Reset and power buttons stand on the flat deck of a disinfection robot. They need a raised base that staff find by touch and that keeps spilt liquid out.

Datum: centre of the deck's window, y along it.
- Deck: 3 mm plastic with a round-ended window 53 × 25 mm; M3 threaded inserts at y ±33
- M3 × 8 screws from above; a sponge gasket, 1 mm thick when squeezed, lies between
- Two buttons: 16 mm threaded necks, 28 mm of thread, nuts 3 mm thick and 19 mm across; collars 19 mm; heads 27 and 18 mm
- The nuts sit under the base, within the window
- The buttons stand at least 15 mm above the deck
- A hand may strike down with 250 N
- Wiped with disinfectant; coloured, scratch-resistant surface
- 300 a year

A solid block with plugged screw wells does all of this: it squeezes the gasket evenly and takes a blow without bending. I mill it from 6061-T6 and anodise it blue, which gives a hard colour that bears wiping.

The block is 34 × 80 mm and 20 high. Of the button's 28 mm of thread, 20 are in the block and 3 in the nut. The 16.2 mm button holes are 28 mm apart, so each is centred on a round end of the window, and its nut's corners have 1.5 mm of room. Between the two heads 5.5 mm stay free.

The screws sit at ±33 in 6.5 mm wells, 16 deep. Over a 4 mm floor, an M3 × 8 screw passes the 1 mm gasket and fills the 3 mm insert. The large head ends 2.2 mm before the well, so a key still goes in.

Open wells would miss one need. They catch spilt liquid up to 16 mm deep, and the inserts are open below, so it can creep along the screws into the robot; the gasket doesn't stop it there. So I close each well with a soft silicone plug, 7 mm across and 6 long, pressed in flush once the screws are tight. It ends 7 mm above the screw's 3 mm head.

A 250 N blow spreads over about 1,455 mm² of gasket: 0.17 MPa. The upper edge is bevelled 2 mm.

The model, in FreeCAD:

```python
"""Switch pod. Raises the reset and power buttons above the deck."""

import FreeCAD as App
import Part
from FreeCAD import Vector

SIDES = (1, -1)
CLEAR = {3: 3.4, 4: 4.5, 5: 5.5, 6: 6.6, 8: 9}  # clearance holes, ISO 273 medium
POD_W = 34
POD_L = 80
POD_H = 20
BUTTON_PITCH = 28
BUTTON_HOLE = 16.2
POD_R, POD_BEVEL = 8, 2
POD_SCREW_Y = 33
POD_SINK = 6.5  # each well is closed with a 7 mm silicone plug over its screw
POD_FLOOR = 4

pod = Part.makeBox(POD_W, POD_L, POD_H, Vector(-POD_W / 2, -POD_L / 2, 0))
corners = [e for e in pod.Edges if abs(e.CenterOfMass.z - POD_H / 2) < 1e-6]
pod = pod.makeFillet(POD_R, corners)
rim = [e for e in pod.Edges if abs(e.CenterOfMass.z - POD_H) < 1e-6]
pod = pod.makeChamfer(POD_BEVEL, rim)

holes = []
for s in SIDES:
    holes.append(Part.makeCylinder(BUTTON_HOLE / 2, POD_H + 2, Vector(0, s * BUTTON_PITCH / 2, -1)))
    holes.append(Part.makeCylinder(CLEAR[3] / 2, POD_H + 2, Vector(0, s * POD_SCREW_Y, -1)))
    holes.append(Part.makeCylinder(POD_SINK / 2, POD_H - POD_FLOOR + 1, Vector(0, s * POD_SCREW_Y, POD_FLOOR)))
for hole in holes:
    pod = pod.cut(hole)

result = pod
Part.show(result)
```
